Where a robot's harness crosses the top of the elbow casing, its wires fan out and need a guard against knocks from above and from the lower arm's side. The casing has a flat top with two M6 threads 80 mm apart, across the arm. From the point midway between them, a bundle about 20 mm thick arrives from a clamp 16 mm ahead, 34 mm above the face. It bends towards the far side, passing 48 mm behind the screws at 16 mm off centre, and leaves rearward. The clamp's bracket starts 22 mm ahead of the screws. The flat top ends 18 mm behind them; beyond it a motor plate lies 1 mm lower, and behind that a motor 10 mm lower. Dust and splashes are normal, the wires are sleeved, and 500 guards are made a year.

The wires need cover on two sides only, so the hood has a floor, a roof, a near wall and half a back wall. Front, far side and the far half of the back stay open. The bundle can be laid in from the side, and the sand mould can form the whole room without a core, drawn out sideways with 1° of draft.

It is cast in A356 with walls of about 6 mm, which take a knock that would dent thin sheet. Its body is 102 mm long, 104 wide and 70 high, and ends 6 mm short of the clamp's bracket. Only the underside is milled. Each screw sits on the floor with 4 mm of metal under its head. An 11 mm hole in the roof above lets screw and key through; it stays open, which the sleeved wires can bear. A shallow raised panel marks the near side.

The model, in FreeCAD:

```python
"""Junction hood. x points ahead, y to the far side and z up; the point midway between the two threads, on the casing's face, is (98, 0, 372)."""

import math
import FreeCAD as App
import Part
from FreeCAD import Vector

CLEARANCE = {3: 3.4, 4: 4.5, 5: 5.5, 6: 6.6, 8: 9, 10: 11, 12: 13.5, 16: 17.5}
COUNTERBORE = {4: 8, 5: 10, 6: 11, 8: 14.5, 10: 18, 12: 20}


def screw_holes(d, top, seat, floor, spots):
    """Clearance holes for cap screws, counterbored or spot-faced down to seat."""
    holes = []
    for x, y in spots:
        holes.append(Part.makeCylinder(COUNTERBORE[d] / 2, top - seat, Vector(x, y, seat)))
        holes.append(Part.makeCylinder(CLEARANCE[d] / 2, seat - floor, Vector(x, y, floor)))
    return holes


CASE_TOP = 372
TOP_CLAMP_X, HOOD_SCREW_X, SADDLE_HOLES = 144, 98, 80
TOP_SCREWS = [(x, way * SADDLE_HOLES / 2) for x in (TOP_CLAMP_X, HOOD_SCREW_X) for way in (-1, 1)]
HOOD = [(14, CASE_TOP), (12, 398), (36, 432), (112, 444), (114, CASE_TOP)]
HOOD_HALF, HOOD_WALL = 52, 6
HOOD_PANEL = [(21, 380), (20, 396), (40, 424), (104, 434), (104, 414), (42, 380)]  # raised on its side, above a slanting step
HOOD_CUTS = [
    Part.makeBox(160, 160, 7, Vector(64 - 80, -80, CASE_TOP - 7)),
    *screw_holes(6, 446, CASE_TOP + 4, CASE_TOP - 1, TOP_SCREWS[2:]),
]


def shape_of(outline, radius, y, inset=0):
    """A convex outline (x, z) at y with rounded corners, drawn in by inset."""
    corners = [Vector(x, y, z) for x, z in outline]
    arcs = []
    for i, corner in enumerate(corners):
        back = (corners[i - 1] - corner).normalize()
        ahead = (corners[(i + 1) % len(corners)] - corner).normalize()
        half = back.getAngle(ahead) / 2
        inward = (back + ahead).normalize()
        centre = corner + inward * (radius / math.sin(half))
        reach = radius / math.tan(half)
        scale = (radius - inset) / radius
        start = centre + (corner + back * reach - centre) * scale
        end = centre + (corner + ahead * reach - centre) * scale
        arcs.append((start, centre - inward * (radius - inset), end))
    edges = []
    for i, (start, middle, end) in enumerate(arcs):
        edges.append(Part.Arc(start, middle, end).toShape())
        edges.append(Part.LineSegment(end, arcs[(i + 1) % len(arcs)][0]).toShape())
    return Part.Wire(edges)


def drafted(y, outline, radius, high, edge, draft):
    """An outline drawn from y toward -y with draft, its far edge rounded."""
    end = y - high
    inset = high * math.tan(math.radians(draft))
    boss = Part.makeLoft([shape_of(outline, radius, y), shape_of(outline, radius, end, inset)], True, True)
    rim = [e for e in boss.Edges if all(abs(v.Y - end) < 1e-4 for v in e.Vertexes)]
    return boss.makeFillet(edge, rim)


def hood_room():
    """The harness comes in from the front, and leaves at the far half of the back."""
    far, floor = HOOD_HALF + 12, CASE_TOP + HOOD_WALL
    room = drafted(far, [(20, floor), (19, 396), (40, 426), (140, 441), (140, floor)], 8, 2 * HOOD_HALF + 12 - HOOD_WALL, 3, 1)
    back = drafted(far, [(-4, floor + 1), (-4, 440), (24, 440), (60, 402), (60, floor + 1)], 6, HOOD_HALF + 12, 3, 1)
    return room.fuse(back).removeSplitter()


def hood_body():
    hood = drafted(HOOD_HALF, [(x, z - 6 * (z == CASE_TOP)) for x, z in HOOD], 12, 2 * HOOD_HALF, 7, 1.5)
    panel = drafted(3 - HOOD_HALF, HOOD_PANEL, 5, 6, 1.5, 5)
    return hood.fuse(panel).removeSplitter()


blank = hood_body()
room = hood_room()

piece = blank.cut(room)
for tool in HOOD_CUTS:
    piece = piece.cut(tool)

result = piece.removeSplitter()
Part.show(result)
```
